Job: the hull-side cheek of a swinging track arm. Take the hub axis as origin, u toward the tip axis and v toward the belt's top run.

It fits these neighbours:
- hub pilot, 30 mm, with six M5 on a 45 mm circle, the first on u
- chain sprocket, four M5 on a 68 mm circle at 45 degrees; peak swing torque 45 N m
- M5 spacers to the other cheek at (113.5, 31), (138.5, 31), (90, −34), (126, −34) and (162, −34)
- the tip bearing at u 245.8: a 20 mm boss that must slide 0.75 mm each way to tension the belt, clamped by M4 screws at v ±33.5

The belt's crests run at 56.3 mm radius round the hub and 49.9 round the tip. Between u 105 and 147 its top run is pressed down to crests at v 47.6. Only the belt may touch the ground. The tip carries up to 147 N. The arm works in water and grit. Make 48 a year.

A flat plate does this job, so it is laser-cut from 3 mm 6061, then bored and drilled, its edges broken on both faces, and anodised.

The outline follows the belt: 52.5 mm radius at the hub and 46 mm at the tip, nearly 4 mm inside the crests, so the teeth meet the ground and the plate doesn't. It dips to v 44 where the belt is pressed down.

Three millimetres is enough. Through the hub bore the section is 105 mm deep less 30, and 45 N m bends it in its plane with about 8 MPa.

The hub bore is 30 mm, and all M5 screws pass through 5.5 mm holes. At the tip, a slot 20.2 mm wide lets the bearing's boss slide 0.75 mm each way. The clamping screws need threads, and 3 mm of aluminium would give an M4 only four turns. Two 5.4 mm holes take clinch nuts instead.

The model, in CadQuery:

```python
"""Inner plate."""

import math
import cadquery as cq

CLEAR = {2.5: 2.9, 3: 3.4, 4: 4.5, 5: 5.5}  # ISO 273 clearance holes
HOLLOW_PCD = 45
HOLLOW_PILOT = 30
SWING_PCD = 68
ARM_L = 245.8
INNER_T = 3
PLATE_R = (52.5, 46)
SHOE_U = 126
SHOE_L = 42
SHOE_V = 43.5
SPACER_UV = [(SHOE_U + du, 31) for du in (-12.5, 12.5)]
BAR_UV = [(SHOE_U + du, -34) for du in (-36, 0, 36)]
DISC_PCD = 67
DISC_BOSS = (20, 4)
DISC_SLIDE, CLINCH_HOLE = 0.75, 5.4  # the discs slide so far each way along the arm, to tension the belt


def polar(radius, degrees, x=0, y=0):
    return x + radius * math.cos(math.radians(degrees)), y + radius * math.sin(math.radians(degrees))


def circle_of(pcd, count, start=0):
    return [polar(pcd / 2, start + 360 * k / count) for k in range(count)]


def tangent(centre, radius, point, side):
    """The angle on a circle at which a line from the point touches it."""
    dx, dy = point[0] - centre, point[1]
    return math.degrees(math.atan2(dy, dx) + side * math.acos(radius / math.hypot(dx, dy)))


def track_line(plane, hub_r, tip_r, shoe_v):
    """The loop round hub and tip, pressed down under the shoe; it starts below the hub and runs over the top."""
    first, second = (SHOE_U - SHOE_L / 2, shoe_v), (SHOE_U + SHOE_L / 2, shoe_v)
    under = math.degrees(math.asin((hub_r - tip_r) / ARM_L)) - 90
    hub_top, tip_top = tangent(0, hub_r, first, 1), tangent(ARM_L, tip_r, second, -1)
    return (
        plane.moveTo(*polar(hub_r, under))
        .threePointArc((-hub_r, 0), polar(hub_r, hub_top))
        .lineTo(*first)
        .lineTo(*second)
        .lineTo(*polar(tip_r, tip_top, ARM_L))
        .threePointArc(polar(tip_r, (tip_top + under) / 2, ARM_L), polar(tip_r, under, ARM_L))
        .close()
    )


DISC_SCREWS = [(ARM_L, v * DISC_PCD / 2) for v in (-1, 1)]
INNER_HUB_SCREWS = circle_of(HOLLOW_PCD, 6) + circle_of(SWING_PCD, 4, 45)


def arm_plate(thickness, hub_bore, hub_screws):
    return (
        track_line(cq.Workplane("XY", origin=(0, 0, -thickness / 2)), *PLATE_R, SHOE_V + 0.5)
        .moveTo(0, 0)
        .circle(hub_bore / 2)
        .moveTo(ARM_L, 0)
        .slot2D(2 * DISC_SLIDE + DISC_BOSS[0] + 0.2, DISC_BOSS[0] + 0.2)
        .extrude(thickness)
        .faces(">Z")
        .workplane(origin=(0, 0, 0))
        .pushPoints(SPACER_UV + BAR_UV + hub_screws)
        .hole(CLEAR[5])
    )


result = (
    arm_plate(INNER_T, HOLLOW_PILOT, INNER_HUB_SCREWS)
    .faces(">Z")
    .workplane(origin=(0, 0, 0))
    .pushPoints(DISC_SCREWS)
    .hole(CLINCH_HOLE)
)
```
